- Top or bottom strip of the inner frame that stiffens a smoker's door and seals it on the cabinet. One design serves both places on two doors of equal width.
- Datum: the door's outer edge, and the plane where it meets the cabinet.
- Door skin: 0.8 mm steel, 399.5 wide. Its rim rises to 10 from the seat plane, then slopes inward at 30° to the door's face, with an outer bend radius of 4. The skin's edge stops 0.3 short of the seat plane.
- Cabinet opening: 362 wide; its edge lies 15 to 20 in from the door's edge, depending on the place.
- Side strips of the same section meet this one at the corners.
- No marks are allowed on the door's outside.
- Latches press the door's latch side on the cabinet. At the hinge side the door stands 0.6 off, so that it shuts without binding. Up to 300 °C, smoke.
- 120,000 a year (four in each smoker).

The strip does three jobs, so its section has three legs, all in 0.8 mm DC01. A flat face meets the cabinet: it touches at the latch end, and from there a gap widens to 0.6 at the hinge end. That wedge, about 120 mm² on each strip, lets some smoke out, so the seal is not tight. To close it, all four strips of the frame need a soft glass-fibre tape, 10 wide and 3 thick, stuck on after coating with heat-proof adhesive. The hinges must then stand 2 further out and the latches be adjusted to match, so that the tape is pressed to 2 at the latch end and 2.6 at the hinge end. A lip 6.5 deep enters the opening; its face is 22 from the door's edge, 2 clear of the nearest opening edge. An outer leg fits inside the skin's rim.

Four tabs, 16 wide and 95 apart, carry on from that leg and follow the skin round onto its slope. Each has a 6 mm hole for a plug weld made from inside, which leaves the skin unpierced. On 0.8 mm sheet the weld can still show outside, so its back is dressed smooth before coating.

The ends are mitred at 45° and cut 0.3 short, so that the side strips fit without forcing. The lip is 353 long and passes the 362 opening.

Quantity justifies a progressive die, which pierces, notches, folds and cuts off the strip. It is powder coated with the door, in a heat-resistant silicone powder rated above 300 °C; common polyester powder would break down.

The model, in FreeCAD:

```python
"""Door rail."""

from math import cos, radians, sin, tan
import FreeCAD as App
import Part
from FreeCAD import Vector

THIN = 0.8
WIDTH = 400
DOOR_RIM = 10
DOOR_BEVEL = 30
DOOR_R = 4
BORDER, LIP = 22, 6.5  # the inner frame, and its lip that enters the opening
TAB_W, TAB_L, TAB_HOLE, TAB_HOLE_AT = 16, 20, 6, 13  # the frame's tabs lie on the bevel, and are plug welded to it
RAIL_TABS = (4, 95)
FRAME_BORE = 6.1
DOOR_BORE = 6.6
DOOR_W = WIDTH + FRAME_BORE - DOOR_BORE


def tand(angle):
    return tan(radians(angle))


def bend_point(centre, r, angle, beyond=0):
    """The point at x = 0 on a bend, or beyond it along its clockwise tangent."""
    c, s = cos(radians(angle)), sin(radians(angle))
    return Vector(0, centre[0] + r * c + beyond * s, centre[1] + r * s - beyond * c)


def flange(centre, start, end, width, length, t, r):
    """A bend of inner radius r, clockwise in YZ from start to end, and the flat beyond."""
    mid = (start + end) / 2
    outer = [bend_point(centre, r + t, a) for a in (start, mid, end)]
    inner = [bend_point(centre, r, a) for a in (end, mid, start)]
    flat = Part.makePolygon([
        outer[-1],
        bend_point(centre, r + t, end, length),
        bend_point(centre, r, end, length),
        inner[0],
    ])
    wire = Part.Wire([
        Part.Arc(*outer).toShape(),
        *flat.Edges,
        Part.Arc(*inner).toShape(),
        Part.makeLine(inner[-1], outer[0]),
    ])
    solid = Part.Face(wire).extrude(Vector(width, 0, 0))
    return solid.translated(Vector(-width / 2, 0, 0))


def make_tab(centre, r):
    """A tab that lies on the bevel, with rounded far corners and a hole for the plug weld."""
    end = 90 + DOOR_BEVEL
    tab = flange(centre, 180, end, TAB_W, TAB_L, THIN, r)
    far = max(tab.Faces, key=lambda f: f.CenterOfMass.z)
    tab = tab.makeFillet(3, [e for e in far.Edges if e.Length < 2 * THIN])
    normal = Vector(0, cos(radians(end)), sin(radians(end)))
    origin = bend_point(centre, r + THIN, end, TAB_HOLE_AT)
    return tab.cut(Part.makeCylinder(TAB_HOLE / 2, 5, origin - normal * 2.5, normal))


def make_border(length, tabs, pitch):
    """A mitred strip of a door's inner frame: a face that meets the cabinet, a lip, and a leg inside the rim with the tabs."""
    x, y0, y1 = length / 2 - 0.3, 3 * THIN, BORDER - THIN
    high = DOOR_RIM - DOOR_R * tand(45 - DOOR_BEVEL / 2) - 2 * THIN
    outline = Part.makePolygon([
        Vector(y0 - x, y0, 0),
        Vector(x - y0, y0, 0),
        Vector(x - y1, y1, 0),
        Vector(y1 - x, y1, 0),
        Vector(y0 - x, y0, 0),
    ])
    face = Part.Face(outline).extrude(Vector(0, 0, THIN))
    lip = flange((y1, -THIN), 90, 0, 2 * (x - BORDER - THIN), LIP - THIN, THIN, THIN)
    leg = flange((y0, 2 * THIN), 270, 180, 2 * (x - DOOR_R), high, THIN, THIN)
    part = face.fuse(lip).fuse(leg)

    tab = make_tab((y0 + DOOR_R - 3 * THIN, 2 * THIN + high), DOOR_R - 2 * THIN)
    for i in range(tabs):
        part = part.fuse(tab.translated(Vector((i - (tabs - 1) / 2) * pitch, 0, 0)))
    return part.removeSplitter()


result = make_border(DOOR_W, *RAIL_TABS)
Part.show(result)
```
